A cap is wanted for the tilting wrist of a rental robot. It hides a motor and takes knocks from users.

Datum: tilt axis at the wrist's middle; x along the axis, z up.
- Housing: a flat rim at z 13 with M3 threads at (−22.5, ±29). On the other side, M3 threads on Ø8 posts at (22.5, ±29), tops at z 34, outer flats at y ±32.6 and x 26.
- A round boss and its gear, up to radius 35.5 about the axis, fill x 20.5 to 30.
- Motor: Ø38, upright on the centre, top at z 53. Its sockets reach x −26 at z 32 to 40, and x −25 up to z 45.
- The wrist turns between walls at x ±31 and past a plate 67.5 mm from the axis.
- Screws must be reachable from above with a straight key.
- Dry rooms, IP30; 2,500 a year.

The cap has to be tall enough for the motor and still pass between fixed walls. At 2,500 a year a mould pays, and ABS takes knocks.

It is 59.5 mm wide at the rim, which leaves 1.25 mm to each wall. The top is crowned and reaches z 57.5. With a 2 mm wall that leaves 2.5 mm over the motor's middle. With draft and rounded upper edges the cap stays within a radius of about 66 mm, inside the plate's 67.5 mm.

On the gear side the boss takes the rim's place, so the wall is cut to an arch of radius 36.5, 1 mm clear of it. The two screws there sit 21 mm higher, on the posts.

All four screws lie at the foot of open flutes down the corners. A straight key reaches them, and the flutes draw with the mould. The sides have 3° of draft, the flutes 1°.

The part in build123d (millimetres):

```python
"""Tilt cover, drawn with its rim on z = 0; on the wrist that is 13 above the tilt axis, from which the levels of the holes are counted."""

import math
from collections import namedtuple
from functools import cache
from build123d import *

Holes = namedtuple("Holes", "way level points d depth kind through sink", defaults=("drill", True, None))  # sink: a counterbore's diameter and depth


def both_v(*points):
    return tuple((u, s * v) for u, v in points for s in (-1, 1))


def spot(way, level, at=(0, 0)):
    u, v = at
    return Vector({"X": (level, u, v), "Y": (u, level, v), "Z": (u, v, level)}[way[-1]])


def across(way, level):
    """The sketch plane square to an axis."""
    return {"X": Plane.YZ.offset(level), "Y": Plane.XZ.offset(-level), "Z": Plane.XY.offset(level)}[way[-1]]


CLEAR = {2.5: 2.9, 3: 3.4, 4: 4.5, 5: 5.5, 6: 6.6}
COVER_WALL = 2
TILT_R = 37.5
TILT_SIDE = 30
TILT_SEAM = 13
TILT_COVER_TOP, TILT_COVER_DEPTH, TILT_POST, TILT_BOSS_R, TILT_WALL_IN = 57.5, 73, 34, 35.5, 20.5
TILT_SCREW = (22.5, 29)
TILT_LOW_HOLES = Holes("+Z", TILT_SEAM, both_v((-TILT_SCREW[0], TILT_SCREW[1])), 3, 7, "tap", False)
TILT_HIGH_HOLES = Holes("+Z", TILT_POST, both_v(TILT_SCREW), 3, 7, "tap", False)


def outline(size, *points):
    """Circles of a diameter, or rounded rectangles of width, height and corner radius."""
    with BuildSketch() as sketch:
        with Locations(*(points or [(0, 0)])):
            if not isinstance(size, tuple):
                Circle(size / 2)
            elif len(size) == 3:
                RectangleRounded(*size)
            else:
                Rectangle(*size)
    return sketch.sketch


def pad(axis, sketch, start, end, draft=0, mode=Mode.ADD):
    """Extrudes a sketch along an axis from one level to another; with draft it narrows on the way."""
    plane = across(axis, start)
    prism = extrude([f if f.normal_at().Z > 0 else f.mirror(Plane.XY) for f in sketch.faces()], abs(end - start), (0, 0, 1), taper=draft, mode=Mode.PRIVATE)
    add(plane * (prism if plane.z_dir.dot(spot(axis, end - start)) > 0 else prism.mirror(Plane.XY)), mode=mode)


def pocket(axis, sketch, start, end, draft=0):
    pad(axis, sketch, start, end, draft, Mode.SUBTRACT)


def corner_scoops(points, floor, height, grow):
    """Open flutes down a cap's corners, to the seats of its screws."""
    r = 3.5 + grow + (height - floor) * math.tan(math.radians(1))
    pocket("Z", outline((2 * r + 12, 2 * r + 12, r), *((u + math.copysign(6, u), v + math.copysign(6, v)) for u, v in points)), height, floor, 1)


TILT_COVER_HEIGHT, TILT_COVER_STEP = TILT_COVER_TOP - TILT_SEAM, TILT_POST - TILT_SEAM


def tilt_cap(inset):
    crown = 190
    with BuildPart() as cap:
        pad("Z", outline((2 * TILT_SIDE - 0.5 - 2 * inset, TILT_COVER_DEPTH - 2 * inset, 6 - inset)), 0, TILT_COVER_HEIGHT + 1, 3)
        pad("Y", outline(2 * (crown - inset), (0, TILT_COVER_HEIGHT - crown)), -TILT_R, TILT_R, mode=Mode.INTERSECT)
        fillet(cap.faces().sort_by(Axis.Z)[-1].edges(), 3 - inset)
    return cap.part


@cache
def tilt_cover_skin():
    with BuildPart() as skin:
        add(tilt_cap(0))
        for points, level in ((TILT_LOW_HOLES.points, 0), (TILT_HIGH_HOLES.points, TILT_COVER_STEP)):
            corner_scoops(points, level + COVER_WALL, TILT_COVER_HEIGHT, 0)
            pocket("Z", outline(CLEAR[3], *points), level, level + COVER_WALL)
    return skin.part


@cache
def tilt_cover_room():
    with BuildPart() as room:
        add(tilt_cap(COVER_WALL))
        corner_scoops(TILT_LOW_HOLES.points, 0, TILT_COVER_HEIGHT, COVER_WALL)
        corner_scoops(TILT_HIGH_HOLES.points, TILT_COVER_STEP, TILT_COVER_HEIGHT, COVER_WALL)
        with BuildPart():  # arch over the pitch gear's boss
            add(tilt_cap(0))
            pad("X", outline(2 * TILT_BOSS_R + 2, (0, -TILT_SEAM)), TILT_WALL_IN - 0.5, TILT_SIDE + 1, mode=Mode.INTERSECT)
    return room.part


with BuildPart() as part:
    add(tilt_cover_skin())
    add(tilt_cover_room(), mode=Mode.SUBTRACT)

result = part.part
```
